This upright shell joins the base joint of a serving arm to its shoulder joint, and 1,000 are needed a year. From its lower face, on the vertical axis, it takes a 70 mm joint cartridge about 117 mm tall, whose flange has twelve M3 screws on a 78 mm circle and a 3 mm dowel; round its foot, on a land 88 mm across and 2 mm high, runs the lip of a rubber band 93 mm across that covers the joint below; 100 mm up, its side mouth stands 59.5 mm from the axis and receives a 52 mm spigot 3 mm long and a 3 mm dowel 29 mm above the spigot's axis, held by a clamp ring that hooks behind a 70 mm collar 3.5 mm thick and is covered by a band 93 mm across. A cap with a 95 mm bore closes the top, leads pass from there to the side mouth, the shoulder twists the mouth with up to 107 Nm, and steam and broth reach the outside.

Two hollows cross here, and both must stay open for leads. A gravity die casting in A356 over a sand core forms them in one piece; the seats are then milled, the holes drilled in a jig and the outside painted.

The barrel is 96 mm across with 3.5 mm walls. At its foot it thickens inward to the cartridge's 70 mm seat, which gives the M3 threads their metal. The side branch is 88 mm across, so its top lies at 144 mm. I end the barrel at 153, which leaves an unbroken rim for the cap, with a step for an O-ring and three M2 threads. These break through the wall below the O-ring, and the M3 threads at the foot run through into the barrel, so every screw goes in with a locking compound that also seals its thread.

The weakest ring at the mouth is the clamp's groove, 63.2 mm outside and 52 inside. There 107 Nm gives 107,000 / 26,800 mm³ = 4 MPa of shear. A 3 mm blend joins branch and barrel.

The part in CadQuery (millimetres):

```python
"""Column."""

import cadquery as cq

DOWEL_FIT = 0.02
LIP_LAND = 2

# the large joint module
GEAR_D, RIM_T, LIP = 70, 3.5, 8
MOUNT_PCD, MOUNT_M, MOUNT_N = 78, 3, 12
DOWEL_D, DOWEL_L = 3, 8
SPIGOT_D, SPIGOT_L = 52, 3
NECK_D, NECK_L = 63.2, 6.5
COLLAR_D, COLLAR_T = 70, 3.5
KEY_D, KEY_R = 3, 29
SOCKET_D, WALL = 88, 3.5

CAP_WALL = 2
CAP_SEAT = 6.5
CAP_RIM_WALL = 2.5
CAP_SCREWS, CAP_SCREW_AT, CAP_SCREW_Z = 3, 100, 3
CORD = 1.5
GLAND_STEP = 1

# the column and its cap
CAP_D = 99
D, SEAM, BRANCH_Z, REACH, BLEND = 96, 153, 100, 59.5, 3

CAP_SEAT_D = CAP_D - 2 * CAP_WALL - 0.5
GLAND_D = CAP_SEAT_D - 2 * GLAND_STEP
RIM_BORE = min(CAP_SEAT_D - 2 * CAP_RIM_WALL, D - 2 * WALL - 1)
TOP = SEAM + CAP_SEAT

# Sections of the branch are drawn on this plane: radius across, then the distance from the barrel's axis.
BRANCH_PLANE = cq.Plane(origin=(0, 0, BRANCH_Z), xDir=(0, 1, 0), normal=(0, 0, -1))


def ring_solid(points, plane="XZ"):
    """A half section from corners (radius, z), turned about the plane's y."""
    return cq.Workplane(plane).polyline(points).close().revolve(360, (0, 0), (0, 1))


def reamed(d, depth):
    """The tool for a blind reamed seat, its z out of the face. Under the seat the drill goes on."""
    r, above, sink = d / 2, 0.2, round(d + 0.6, 1)
    core, on = r - 0.1, 0.5
    return ring_solid([
        (0, above), (sink / 2 + above, above), (r, r - sink / 2), (r, -depth),
        (core, -depth), (core, -depth - on), (0, -depth - on - 0.6 * core)])


def housing_skin():
    """Barrel and branch as one blended body."""
    r, reach = SOCKET_D / 2, REACH - NECK_L
    barrel = ring_solid([(0, 0), (D / 2, 0), (D / 2, SEAM), (0, SEAM)])
    branch = ring_solid([(0, 0), (r, 0), (r, reach), (0, reach)], BRANCH_PLANE)
    return barrel.union(branch).edges().filter(lambda e: e.geomType() == "BSPLINE").fillet(BLEND)


def socket_nose():
    """A socket's outside, from its mouth back to the link: the collar, and the groove for the clamp's lip."""
    collar, neck = COLLAR_D / 2, NECK_D / 2
    back, link = REACH - COLLAR_T, REACH - NECK_L
    return ring_solid([(0, REACH), (collar, REACH), (collar, back), (neck, back), (neck, link), (0, link)], BRANCH_PLANE)


def housing_room():
    """The hollow."""
    r, seat, rim = D / 2 - WALL, GEAR_D / 2, RIM_BORE / 2
    shoulder = LIP + (r - seat) / 5
    barrel = (
        ring_solid([
            (0, 0), (seat + 0.8, 0), (seat, 0.8), (seat, LIP), (r, shoulder),
            (r, SEAM - 5), (rim, SEAM - 2), (rim, TOP), (0, TOP)])
        .edges(cq.selectors.NearestToPointSelector((0, 0, shoulder)))
        .fillet(1.5)
    )

    # the bore that centres the socket on the spigot, then the branch
    bore, wide = SPIGOT_D / 2, SOCKET_D / 2 - WALL
    floor = REACH - NECK_L - WALL
    branch = (
        ring_solid([
            (0, REACH), (bore + 0.3, REACH), (bore, REACH - 0.3), (bore, floor), (bore + 0.5, floor),
            (wide, floor - 1.5), (wide, 0), (0, 0)], BRANCH_PLANE)
        .edges(cq.selectors.NearestToPointSelector((floor - 1.5, 0, BRANCH_Z)))
        .fillet(2)
    )
    return barrel.union(branch)


def make_housing():
    """The column."""
    housing = housing_skin()

    seat, gland = CAP_SEAT_D / 2, GLAND_D / 2
    housing = housing.union(ring_solid([
        (0, SEAM), (seat, SEAM), (seat, TOP - CORD), (gland, TOP - CORD),
        (gland, TOP - 0.3), (gland - 0.3, TOP), (0, TOP)]))

    land, past = SOCKET_D / 2, D / 2 + 1  # the band's lip runs here
    housing = housing.cut(ring_solid([(land - 0.3, 0), (past, 0), (past, LIP_LAND), (land, LIP_LAND), (land, 0.3)]))

    housing = housing.union(socket_nose()).cut(housing_room())

    # cap screws
    depth = CAP_RIM_WALL + 1.5
    screw = cq.Workplane("YZ", origin=(seat - depth, 0, SEAM + CAP_SCREW_Z)).circle(2 / 2).extrude(depth + 0.2)
    for k in range(CAP_SCREWS):
        housing = housing.cut(screw.rotate((0, 0, 0), (0, 0, 1), CAP_SCREW_AT + 360 * k / CAP_SCREWS))

    # mounting screws and dowel of the joint module
    housing = housing.cut(
        cq.Workplane("XY")
        .polarArray(MOUNT_PCD / 2, 180 / MOUNT_N, 360, MOUNT_N)
        .circle(MOUNT_M / 2)
        .extrude(LIP + 3)
    )
    dowel_place = cq.Location(cq.Plane(origin=(-MOUNT_PCD / 2, 0, 0), xDir=(1, 0, 0), normal=(0, 0, -1)))
    dowel = reamed(DOWEL_D - DOWEL_FIT, DOWEL_L - RIM_T).val().moved(dowel_place)
    housing = housing.cut(cq.Workplane(obj=dowel))

    # For the output's dowel, so that a joint goes together one way only
    key_place = cq.Location(cq.Plane(origin=(REACH, 0, BRANCH_Z + KEY_R), xDir=(0, 0, 1), normal=(1, 0, 0)))
    key = reamed(KEY_D + DOWEL_FIT, SPIGOT_L).val().moved(key_place)
    return housing.cut(cq.Workplane(obj=key))


result = make_housing()
```
